Owners open this lid to empty a robot vacuum's dust chamber. Datum: robot axis and floor, y forward, mm. The chamber's rim is at z=52.8, and a roof lies at z=55.3. Its outline: front y=-34.7 from x=-35.2 to 61.8; left side x=-35.2 back to y=-99.5, then out to x=-124; rear on radius 162.4, less a latch pocket, x=±26, behind y=-150. Walls are 2.1 thick; the rear one rises to z=54.7 outside radius 160.4. Two 2 mm hinge pins lie along y at x=75, z=52.4, y=-52 and -118, in slots 12.6 wide in the roof of the water tank beside the chamber. A catch at x=-30.4, y=-72 has its underside at z=39, in a finger recess. A rubber channel seal needs a rim 1.5 thick to sit on. A filter, x=-54, rear face y=-125, top z=48.8, must be held down and forward. Carry a 6×3 magnet at (38,-88) and a cleaning tool, 62×14×3, at (5,-118). Suction: 5 kPa. 500,000 yearly.

Suction pulls the lid down with 5 kPa over about 14,000 mm², or 70 N. A polycarbonate plate 1.9 mm thick bears this: even as a strip across the longest span, 121 mm from front to rear, it bends with 0.005 × 121²/8 = 9.2 N mm per mm of width, or 9.2/0.6 = 15 MPa. It is thin enough to end at z = 54.7, under the roof. Its rear edge, at radius 160.0, ends 0.3 mm inside the wall and hangs free beside the latch pocket, on the left over 106 mm. There a band 20 mm wide, with the bow behind it and the rim below, bears about 14 N: 14 × 106/8 = 186 N mm on 10.5 mm³, or 18 MPa, which polycarbonate still bears, with a sag of about 2 mm. How far it sags at the seal is to be tested.

A rim 3 mm high and 1.5 mm thick runs round the underside. It carries the seal and stiffens the edge.

Two knuckles turn on the hinge pins. Opposite them hangs a clip, 1.2 mm thick and 14 mm long, whose barb catches by 0.7 mm. The strain is 1.5 × 1.2 × 0.7/14² = 0.6 %, which polycarbonate bears for years of emptying. The clip's end flares outward for a fingertip.

A sloped finger under the lid wedges the filter forward as it closes, and a step on it, 0.5 mm above the filter, keeps it from rising. The tool lies flush in a recess on a 4 mm peg, and the magnet sits in a round pocket. All of this comes from one injection mould.

The part in CadQuery (millimetres):

```python
"""Box lid. Hinged on the tank's roof; a fingertip pulls its clip outward and lifts it"""

import math
import cadquery as cq

BODY_R = 162.5
BOX_HALF = 124
BOX_SEAM = 21
LATCH_W = 50.4
DRAFT = 0.6
THIN = 1.8
BAY_LEFT = (-35.2, -99.5)  # inner corner of the box's outline
BOX_FRONT = -34.7
BARB = 0.7
BOX_MAGNET = (38, -88)
PIN_D = 2
BOX_TOP = 52.8
BOX_LID_TOP = 54.7
TANK_X = 60
FILTER_X = -54
FILTER_T = 20
FILTER_H = 26
FILTER_FACE = BAY_LEFT[1] - 3.7
SCREEN_T = 2
TOOL, TOOL_L, TOOL_W, TOOL_T, TOOL_PEG = (5, -118), 62, 14, 3, (11, -1.5)
KNUCKLE_R = 2.3
KNUCKLE_W = 12
LID_ARM_T = 3.4
LID_X, LID_Z, LID_HINGES = 75, BOX_LID_TOP - KNUCKLE_R, (-52, -118)  # the lid's axis lies along y in the tank's roof
LID_INSET, LID_RIM, LID_RIM_H = 0.6, (4.7, 6.2), 3  # from the box's outline: the lid's edge, and the rim that carries its seal
CLIP_Y = -72
CLIP_W = 14
CLIP_T = 1.2
CLIP_CATCH = 39
CLIP_WALL = BAY_LEFT[0] + 6  # it hangs in a recess that takes a fingertip
CLIP_X = CLIP_WALL - 1.4
FAR = 200

BOX_R = BODY_R - 0.1
POCKET_HALF, POCKET_FRONT = LATCH_W / 2 + 0.5, -150.5  # the latch's pocket
EAR_HALF, EAR_SLOT = POCKET_HALF + 2.7, (BOX_R - 4.5, BOX_R - 2.1)  # the slots that guide it


def dust_plan(inset, recess=True):
    """Corners of the dust box's plan, which the body's round still has to end."""
    half, front, tank = BOX_HALF - inset, BOX_FRONT - inset, TANK_X + THIN - inset
    left_x, left_y = BAY_LEFT[0] + inset, BAY_LEFT[1] - inset
    pocket_x, pocket_y = POCKET_HALF + inset, POCKET_FRONT + inset
    ear_x, ear_y = EAR_HALF + inset, inset - math.sqrt(EAR_SLOT[0] ** 2 - EAR_HALF**2)
    points = [(-half, -FAR), (-half, left_y), (left_x, left_y)]
    if recess:
        wall, y0, y1 = CLIP_WALL + inset, CLIP_Y - 11 - inset, CLIP_Y + 11 + inset
        points += [(left_x, y0), (wall, y0), (wall, y1), (left_x, y1)]
    points += [(left_x, front), (tank, front), (tank, -FAR)]
    points += [(ear_x, -FAR), (ear_x, ear_y), (pocket_x, ear_y), (pocket_x, pocket_y)]
    points += [(-pocket_x, pocket_y), (-pocket_x, ear_y), (-ear_x, ear_y), (-ear_x, -FAR)]
    return points


def dust_prism(inset, root, tip):
    """The plan at the height root, drawn to the height tip, toward which it narrows by the draft."""
    narrow = abs(tip - root) * math.tan(math.radians(DRAFT))
    sides = (
        cq.Workplane("XY", origin=(0, 0, root))
        .polyline(dust_plan(inset)).close()
        .workplane(offset=tip - root)
        .polyline(dust_plan(inset + narrow)).close()
        .loft(ruled=True)
    )
    body_round = cq.Solid.makeCone(
        BOX_R - inset, BOX_R - inset - narrow, abs(tip - root), cq.Vector(0, 0, root), cq.Vector(0, 0, tip - root)
    )
    return sides.intersect(cq.Workplane(obj=body_round))


def block(centre, width, height, z0, z1, radius):
    return (
        cq.Workplane("XY", origin=(centre[0], centre[1], z0))
        .rect(width, height)
        .extrude(z1 - z0)
        .edges("|Z")
        .fillet(radius)
    )


def disc(centre, z0, z1, d):
    return cq.Workplane("XY", origin=(centre[0], centre[1], z0)).circle(d / 2).extrude(z1 - z0)


recess, catch = BOX_LID_TOP - TOOL_T, CLIP_CATCH - 0.1

lid = (
    cq.Workplane("XY", origin=(0, 0, BOX_TOP))
    .polyline(dust_plan(LID_INSET, recess=False)).close()
    .extrude(BOX_LID_TOP - BOX_TOP)
    .intersect(disc((0, 0), BOX_TOP, BOX_LID_TOP, 2 * (BOX_R - 2.4)))
)

# hinge arms, each with its knuckle
arm_z = BOX_LID_TOP - LID_ARM_T
arm_end = LID_X - math.sqrt(KNUCKLE_R**2 - (LID_Z - arm_z) ** 2)
for y in LID_HINGES:
    arm = (
        cq.Workplane("XZ", origin=(0, y, 0))
        .moveTo(TANK_X - 1.6, BOX_LID_TOP)
        .lineTo(LID_X, BOX_LID_TOP)
        .threePointArc((LID_X + KNUCKLE_R, LID_Z), (arm_end, arm_z))
        .lineTo(TANK_X - 1.6, arm_z)
        .close()
        .extrude(KNUCKLE_W / 2, both=True)
    )
    lid = lid.union(arm)
lid = lid.cut(cq.Workplane("XZ", origin=(LID_X, 0, LID_Z)).circle((PIN_D + 0.2) / 2).extrude(FAR))

# rim
lid = lid.union(dust_prism(LID_RIM[0], BOX_TOP, BOX_TOP - LID_RIM_H))
lid = lid.cut(dust_prism(LID_RIM[1], BOX_TOP - LID_RIM_H, BOX_TOP))

# the clip, whose end flares toward the finger
barb, outer = CLIP_X + 0.2 + BARB, CLIP_X - CLIP_T
clip = (
    cq.Workplane("XZ")
    .polyline([
        (CLIP_X, BOX_TOP),
        (outer - 0.15, BOX_TOP),
        (outer, catch - 2),
        (outer - 2.4, catch - 4.4),
        (outer - 2.4, catch - 5.6),
        (outer - 1.4, catch - 5.6),
        (barb, catch - 0.5),
        (barb, catch),
        (CLIP_X, catch),
    ])
    .close()
    .extrude(FAR)
    .intersect(
        cq.Workplane("YX", origin=(CLIP_X, CLIP_Y, BOX_TOP))
        .rect(CLIP_W, 12)
        .extrude(BOX_TOP - (catch - 6), taper=DRAFT)
    )
)
lid = lid.union(clip)

# The steel that forms the clip's barb comes through the lid here
lid = lid.cut(
    cq.Workplane("XY", origin=(CLIP_X + 1.3, CLIP_Y, BOX_TOP))
    .rect(2.6, CLIP_W + 0.4)
    .extrude(BOX_LID_TOP - BOX_TOP)
)

# holds the filter down, and against its gasket
back, top = FILTER_FACE - FILTER_T - SCREEN_T + 0.05, BOX_SEAM + THIN + FILTER_H + 0.5
holder = (
    cq.Workplane("YZ", origin=(FILTER_X, 0, 0))
    .polyline([
        (back + 8, BOX_TOP),
        (back + 7.9, top),
        (back, top),
        (back - 0.05, top - 1.5),
        (back - 1.2, top - 4),
        (back - 3.5, top - 4),
        (back - 4, BOX_TOP),
    ])
    .close()
    .extrude(2, both=True)
    .intersect(
        cq.Workplane("YX", origin=(FILTER_X, back, BOX_TOP))
        .rect(30, 1.6)
        .extrude(BOX_TOP - (top - 5), taper=DRAFT)
    )
)
lid = lid.union(holder)

lid = lid.union(block(TOOL, TOOL_L + 10 + 2 * THIN, TOOL_W + 2 * THIN, recess - THIN, BOX_TOP, 3))
lid = lid.cut(block(TOOL, TOOL_L + 10, TOOL_W + 0.5, recess, BOX_LID_TOP, 1.2))  # for the cleaning tool
lid = lid.union(disc((TOOL[0] + TOOL_PEG[0], TOOL[1] + TOOL_PEG[1]), recess, BOX_LID_TOP - 0.2, 4))  # which is pushed onto this peg
lid = lid.union(disc(BOX_MAGNET, recess - 1.6, BOX_TOP, 9))
lid = lid.cut(disc(BOX_MAGNET, recess, BOX_LID_TOP, 6.15))

result = lid
```
